- The front face of a laser cutter's gantry: it hides the beam and both drive housings, and holds the covers behind it together.
- Datum: x from the gantry's middle, y from the middle of the crossbeam, z from the floor. The front face is at y -145.
- Behind it, an arch-shaped liner has its inner faces at x ±868 and z 910, with 30 mm corner radii.
- Behind it at each end, a housing cover has its outside at x ±1185 and z 1165, outer bend radius 4. The housings' lower edge is at z 795.
- Behind it at each end, a folded 3 mm bracket is welded on, within x ±1090 to ±1180 and z 1060 to 1163. It is screwed to the beam and carries the housing cover.
- A 5 mm trim strip is bonded on in front, from z 998 up to 1067 across the middle.
- The carriage passes over it with its underside at z 1090, for x up to ±920, and 10 mm in front of its face.
- Sparks and dust; acceleration up to 14 m/s².
- One per machine, 200 a year.

A flat sheet is enough, because the liner and brackets welded behind it give it depth. I use 2 mm DC01, laser-cut in one piece 2370 x 370 and powder-coated after welding. It weighs about 7 kg, which matters on a part that is accelerated all day.

The lower cut-out follows the liner's inside: 1736 wide, up to z 910, with the same 30 mm corners, so no edge shows. The outer edges sit flush with the housing covers, and the 4 mm upper corners match their bends.

Between x ±1065 the top edge drops to z 1067. That leaves 23 mm under the carriage and still backs the whole height of the trim. From there it rises at 56° to the housings' full height, well outside the carriage's travel. A flat face with nothing folded forward keeps the 10 mm gap to the passing carriage for the trim.

CAD program (FreeCAD, mm):

```python
"""Fascia."""

import math

import FreeCAD as App
import Part
from FreeCAD import Vector

BACK = Vector(0, 1, 0)
SKIN = 2
GANTRY_X = 1185
GANTRY_LOW = 795
GANTRY_TOP = 1165
GANTRY_FRONT = -145
ARCH_X, ARCH_Z, ARCH_R = 868, 910, 30
NOTCH_X = 1065
NOTCH_Z = 1067
NOTCH_ANGLE = 56


def along_y(corners, y0, y1):
    """Extrudes an outline of (x, z) corners; a third number rounds that corner."""
    points = [Vector(x, y0, z) for x, z, *_ in corners]
    face = Part.Face(Part.makePolygon(points + points[:1]))
    solid = face.extrude(BACK * (y1 - y0))
    for x, z, *radius in corners:
        if radius:
            middle = Vector(x, (y0 + y1) / 2, z)
            edges = [e for e in solid.Edges if e.CenterOfMass.distanceToPoint(middle) < 0.01]
            solid = solid.makeFillet(radius[0], edges)
    return solid


def both_halves(corners):
    """An outline from its right half."""
    return corners + [(-u, *rest) for u, *rest in reversed(corners)]


def rise(x, z, angle, top):
    """Where a line that leaves (x, z) at an angle reaches a height."""
    return x + (top - z) / math.tan(math.radians(angle)), top


def make_fascia():
    notch = rise(NOTCH_X, NOTCH_Z, NOTCH_ANGLE, GANTRY_TOP)
    half = [
        (ARCH_X, ARCH_Z, ARCH_R),
        (ARCH_X, GANTRY_LOW),
        (GANTRY_X, GANTRY_LOW),
        (GANTRY_X, GANTRY_TOP, 2 * SKIN),
        notch,
        (NOTCH_X, NOTCH_Z, 3),
    ]
    return along_y(both_halves(half), GANTRY_FRONT, GANTRY_FRONT + SKIN)


result = make_fascia()
Part.show(result)
```
